Every push and pull on a motor-driven drawer, up to 28 N, passes from its toothed belt to the drawer through this clamp. The belt is 6 mm wide with a 0.63 mm body and teeth 0.75 mm high at 2 mm pitch; its back lies on a flat upright face and its teeth point away. From the carriage's middle and the belt's centreline, that face runs from x −18 to 2 and from 6.5 mm below to 17.5 mm above, with M3 threads at x −13 and −3, 7.5 mm above. The belt's other run is 12.1 mm from the face, and at the end of travel a pulley flange comes to x 3. It must hold without slip for the life of the instrument; 800 a year.

Friction alone would depend on screw torque, so the clamp grips the belt by its teeth. It is milled from 6061-T6, because 800 small blocks a year do not pay for a mould and the grooves need a true pitch.

The block is 20 × 18 × 4 mm. Its right end stops 1 mm short of the pulley flange. With 1.65 mm screw heads it stands 5.65 mm off the face and leaves over 6 mm to the belt's other run.

A channel 6.4 mm wide and 0.6 mm deep takes the belt's body and nips it by 0.03 mm, while the block seats on metal above and below. Grooves 1.5 mm wide go 0.75 mm deeper at 2 mm pitch, each one pass of a small cutter. Nine are whole, with half a groove at each end, so 28 N is 28 / 9 = 3.1 N a tooth.

Both screws pass above the belt, so it is never pierced. The land below it is narrow but carries no screw.

The model, in build123d:

```python
"""Belt clamp: x from the carriage's middle; y up from the carriage's top, 0.5 above the belt's centreline;
z = 0 on the upright face, with the block on the minus side, away from it."""

from math import radians, tan
from build123d import *

DECK = 60
CARRIAGE_H = 13
BELT_Z = 72.5
BELT_TOOTH = 0.75
CLAMP_X = (-18, 2)
CLAMP_Z = (-7, 11)
CLAMP_T = 4
CLAMP_HOLES, CLAMP_GROOVES = [(-13, 7), (-3, 7)], [CLAMP_X[0] + 2 * k for k in range(11)]
CHANNEL_Z, CHANNEL_W, CHANNEL_DEEP, TOOTH_W = BELT_Z - DECK - CARRIAGE_H, 6.4, 0.6, 1.5
LOW = (Align.CENTER, Align.CENTER, Align.MIN)
CUT = Mode.SUBTRACT


def block(xs, ys, zs, r=0, taper=0, mode=Mode.ADD):
    """A box from the first z to the second, with upright corners of radius r."""
    with BuildSketch(Plane.XY.offset(zs[0])) as plan:
        with Locations((sum(xs) / 2, sum(ys) / 2)):
            Rectangle(abs(xs[1] - xs[0]), abs(ys[1] - ys[0]))
        if r:
            fillet(plan.vertices(), r)
    extrude(plan.sketch, zs[1] - zs[0], taper=taper, mode=mode)


def span(size, middle=0):
    return middle - size / 2, middle + size / 2


def pegs(places, d, zs, plane=Plane.XY, draft=0, mode=Mode.ADD):
    """Round pegs along the plane's normal; with draft they widen from the first z to the second."""
    far = d / 2 + abs(zs[1] - zs[0]) * tan(radians(draft))
    radii = (d / 2, far) if zs[1] > zs[0] else (far, d / 2)
    with Locations(*[plane.location * Pos(x, y, min(zs)) for x, y in places]):
        if draft:
            Cone(*radii, abs(zs[1] - zs[0]), align=LOW, mode=mode)
        else:
            Cylinder(d / 2, abs(zs[1] - zs[0]), align=LOW, mode=mode)


def holes(places, d, zs, plane=Plane.XY, draft=0):
    pegs(places, d, zs, plane, draft, CUT)


with BuildPart() as clamp:
    block(CLAMP_X, CLAMP_Z, (-CLAMP_T, 0), 1)
    block(CLAMP_X, span(CHANNEL_W, CHANNEL_Z), (-CHANNEL_DEEP, 0), mode=CUT)
    with BuildSketch(), Locations(*[(x, CHANNEL_Z) for x in CLAMP_GROOVES]):
        SlotCenterToCenter(CHANNEL_W, TOOTH_W, rotation=90)
    extrude(amount=-CHANNEL_DEEP - BELT_TOOTH, mode=CUT)
    holes(CLAMP_HOLES, 3.4, (-CLAMP_T, 0))

result = clamp.part
```
